- One of two posts that hold up the front of a carrier's load deck.
- Heights are from the floor. It stands on a 30 mm wide chassis member whose top is at 272 mm, and a deck beam rests on it at 396 mm.
- An M8 bolt at 379 mm passes through it crosswise and ties the deck down. The deck must lift off for service.
- Load: 980 N down. In the hardest stop, 480 N fore and aft at the bolt.
- 600 a year, used in rain and mud.

The deck rests directly on the post's end, so the bolt carries none of its weight. The length is 396 − 272 = 124 mm, sawn square.

I take 30 × 30 mm square tube, as wide as the member below, to which it is welded. Braking bends it at the foot with 480 × 0.107 = 51 N·m. With a 2 mm wall the section modulus is about 1890 mm³, so the stress is 27 MPa, and the 980 N add about 5 MPa at the drain notch. Mild steel S235 is ample.

A tightened M8 bolt would draw the thin walls together. The crosswise hole, 17 mm below the top, is therefore 12.2 mm and bevelled at both faces, for a bush that is welded in and dressed flush. The post is coated together with the chassis. With the foot welded shut all round, rain that seeps in under the deck beam would stay inside and rust it. It therefore drains through a half-round notch of 4 mm radius in the foot's edge, in the middle of one of the two walls that the bolt passes through, where braking stresses it least. The weld stops at both sides of the notch, so that all the water runs out onto the chassis member.

The model, in FreeCAD:

```python
"""Front post, lying along x: its top is toward +x, and x = 0 is its middle, 334 mm above the floor."""

import FreeCAD as App
import Part
from FreeCAD import Vector

BOTH = (-1, 1)
DECK_Z = 420
DECK_T = 4
DECK_TUBE, TUBE_WALL, TUBE_INSIDE_R = 20, 2, 0.5
UNDER_DECK = DECK_Z - DECK_T - DECK_TUBE
TAB_BOLT_Z = 379
BUSH_D = 12
BUSH_PLAY = 0.2
BUSH_BEVEL = 1.2
FRAME_TUBE, CROSS_TOP = 30, 272
DRAIN_R = 4  # a half-round notch in the foot's edge, which the weld leaves open


def rounded_bar(length, width, height, radius):
    """A solid bar along x, centred on the origin, with its long edges rounded."""
    bar = Part.makeBox(length, width, height, Vector(-length / 2, -width / 2, -height / 2))
    return bar.makeFillet(radius, [e for e in bar.Edges if e.BoundBox.XLength > length / 2])


def square_tube(length, width, height, wall=TUBE_WALL, holes=()):
    """A length of tube along x with bevelled holes for bushes; holes run along y."""
    tube = rounded_bar(length, width, height, TUBE_INSIDE_R + wall)
    tube = tube.cut(rounded_bar(length, width - 2 * wall, height - 2 * wall, TUBE_INSIDE_R))
    r = (BUSH_D + BUSH_PLAY) / 2
    for x in holes:
        for side in BOTH:
            start, inward = Vector(x, side * width / 2, 0), Vector(0, -side, 0)
            tube = tube.cut(Part.makeCylinder(r, width / 2, start, inward))
            tube = tube.cut(Part.makeCone(r + BUSH_BEVEL, r, BUSH_BEVEL, start, inward))
    return tube


POST_L = UNDER_DECK - CROSS_TOP
POST_Z = CROSS_TOP + POST_L / 2

post = square_tube(POST_L, FRAME_TUBE, FRAME_TUBE, holes=[TAB_BOLT_Z - POST_Z])
# through one wall only
post = post.cut(Part.makeCylinder(DRAIN_R, FRAME_TUBE, Vector(-POST_L / 2, 0, 0), Vector(0, -1, 0)))

result = post.removeSplitter()
Part.show(result)
```
